At least twelve portions of dry treats, about 10 mm across and 80 g in all, are to be pushed round a flat-floored well and dropped one portion at a time through a hole in its floor, 30 to 60 mm from the centre. Heights are from that floor. The well is 121.8 mm across, with a ceiling at 25. In its centre a stepper's shaft, 5 mm with flats 3 apart, ends at 6 and gives 0.034 N m. A dam, 56.6 across, rises to 5.2 round it. Inside the dam an optical switch, topped at 5, has a 5 mm slot at 13.6 radius, open upward, and must see every portion pass. A screwed lid with a skirt 58.2 across closes the middle from above, with screws at 22 radius. Owners lift the part out by hand and wash it. Build 10,000 a year.

Sixteen cells give steps of 22.5 degrees. One cell always stands over the hole, so fifteen carry treats. Each holds about 9.6 ml. Dragging 80 g at a friction of 0.5 and 45 mm radius takes 0.018 N m, about half of what the motor gives.

It is one ABS moulding in a food grade, 120.4 across and 21.5 high. The cells are open below and formed from there: the vanes are 1.5 mm thick at the top and about 1.05 at the bottom, so each cell widens downward and lets its treats fall.

A blind hole with two flats, 5.5 deep, rests on the shaft's end. That keeps the underside 0.5 mm off the floor while the rotor stands level, and lets it lift straight off. The hole's 0.12 mm of play over about 5 mm of shaft would let the rim, at 60 mm radius, tip by up to 1.4 mm, so an uneven push can make it rub on the floor. Sixteen tabs under the hub's web pass through the switch's slot. The web clears the dam, and six ribs and three screw bosses stand on it.

The part in CadQuery (millimetres):

```python
"""Carousel rotor. Sixteen open-bottomed cells, which widen downward, round a ribbed hub; its underside lies on z = 0."""

import math
import cadquery as cq

WALL = 2
DRAFT = 1
PIN_DRAFT = 0.55
ROOT_R = WALL / 4
SMALL = dict(pilot=1.7, boss=4.6)
PLATFORM_Z = 84
CELLS, VANE = 16, 1.5
ROTOR_R, ROTOR_HUB_R, ROTOR_RING = 60.2, 31, 1.8
ROTOR_Z, ROTOR_H = PLATFORM_Z + 0.5, 21.5
INDEX_R = 13.6
TAB_W = 2.7
ROTOR_SCREW_R = 22
ROTOR_SCREWS = 3
STEPPER_Z = 80
STEPPER_SHAFT = 5
STEPPER_FLATS = 3
STEPPER_SHAFT_L = 10
ROTOR_PLAY = 0.12  # it lifts off for washing


def tan(angle):
    return math.tan(math.radians(angle))


def polar(r, angle):
    return r * math.cos(math.radians(angle)), r * math.sin(math.radians(angle))


def post(places, d, tip, root, draft=DRAFT):
    """Round bosses or cored holes, d across at the height tip, that widen toward the height root."""
    wide = d / 2 + abs(root - tip) * tan(draft)
    radii = (d / 2, wide) if tip < root else (wide, d / 2)
    cones = [cq.Solid.makeCone(*radii, abs(root - tip), cq.Vector(x, y, min(tip, root))) for x, y in places]
    return cq.Workplane(obj=cq.Compound.makeCompound(cones))


def pad(place, size, tip, root, draft=DRAFT, r=0):
    """A rib or pad of that size at the height tip, that widens toward the height root."""
    more = abs(root - tip) * tan(draft)
    outline = cq.Sketch().rect(size[0] + 2 * more, size[1] + 2 * more)
    if r:
        outline = outline.vertices().fillet(r + more)
    body = cq.Workplane("XY").placeSketch(outline).extrude(abs(root - tip), taper=draft)
    if tip < root:
        body = body.rotate((0, 0, 0), (1, 0, 0), 180)
    return body.translate((*place, root))


def around(body, count):
    """Equally spaced copies of a body round the z axis."""
    turns = [body.val().rotate(cq.Vector(0, 0, 0), cq.Vector(0, 0, 1), k * 360 / count) for k in range(count)]
    return cq.Workplane(obj=cq.Compound.makeCompound(turns))


def blend(body, feature, r=ROOT_R):
    """Adds a feature and rounds the seams along which it meets the part."""

    def seam(edge):
        middle = cq.Vertex.makeVertex(*edge.positionAt(0.5).toTuple())
        return all(middle.distance(side.val()) < 1e-3 for side in (feature, body))

    return body.union(feature).edges().filter(seam).fillet(r)


def pilots(places, screw, mouth, depth):
    """Pilot holes for thread-forming screws, from the height mouth over the signed depth."""
    return post(places, screw["pilot"] - (abs(depth) - 2) * tan(2 * PIN_DRAFT), mouth + depth, mouth, PIN_DRAFT)


ROTOR_SCREW_PLACES = [polar(ROTOR_SCREW_R, 90 + k * 360 / ROTOR_SCREWS) for k in range(ROTOR_SCREWS)]

web, inside = STEPPER_Z + STEPPER_SHAFT_L - ROTOR_Z, ROTOR_HUB_R - ROTOR_RING
lean, corner = ROTOR_H * tan(0.6), ROTOR_RING / 2

# each cell stops half a vane short of the rays that part it from its neighbours
outer, inner = ROTOR_R - ROTOR_RING + lean, ROTOR_HUB_R - lean
outer_angle, inner_angle = (
    180 / CELLS - math.degrees(math.asin((VANE / 2 - lean) / r)) for r in (outer, inner)
)
plan = (
    cq.Sketch()
    .arc(polar(outer, -outer_angle), (outer, 0), polar(outer, outer_angle))
    .segment(polar(inner, inner_angle))
    .arc((inner, 0), polar(inner, -inner_angle))
    .close()
    .assemble()
    .vertices()
    .fillet(corner + lean)
)
cell = cq.Workplane("XY").placeSketch(plan).extrude(ROTOR_H, taper=0.6)
tab = pad((INDEX_R, 0), (1.2, TAB_W), 0.3, web + 1)
rib = pad((inside / 2 + 2.4, 0), (inside - 3.2, 1.2), web + 8, web + 1, r=0.5)

rotor = (
    cq.Workplane("XZ")
    .polyline([
        (0, web), (inside - 0.1, web), (inside, 0), (ROTOR_R, 0), (ROTOR_R - lean, ROTOR_H),
        (inside + 0.1, ROTOR_H), (inside - 0.1, web + WALL), (0, web + WALL),
    ])
    .close()
    .revolve(360, (0, 0, 0), (0, 1, 0))
    .edges(cq.selectors.RadiusNthSelector(0))  # where the web meets the hub's ring
    .fillet(corner)
    .cut(around(cell, CELLS))
)
rotor = blend(rotor, around(tab, CELLS), 0.3)
rotor = blend(rotor, post([(0, 0)], 8.4, 0, web + 1), corner)

# the stepper's shaft: 5 across, with two flats
shaft = (
    cq.Workplane("XY")
    .circle((STEPPER_SHAFT + ROTOR_PLAY) / 2)
    .extrude(web)
    .intersect(cq.Workplane("XY").rect(STEPPER_SHAFT + 1, STEPPER_FLATS + ROTOR_PLAY).extrude(web))
)
rotor = rotor.cut(shaft).cut(post([(0, 0)], STEPPER_SHAFT + 0.9, 0, 0.6, -45))

rotor = blend(rotor, post(ROTOR_SCREW_PLACES, SMALL["boss"], ROTOR_H - 2, web + 1))
rotor = rotor.cut(pilots(ROTOR_SCREW_PLACES, SMALL, ROTOR_H - 2, -11))
rotor = blend(rotor, around(rib, 2 * ROTOR_SCREWS))

result = rotor
```
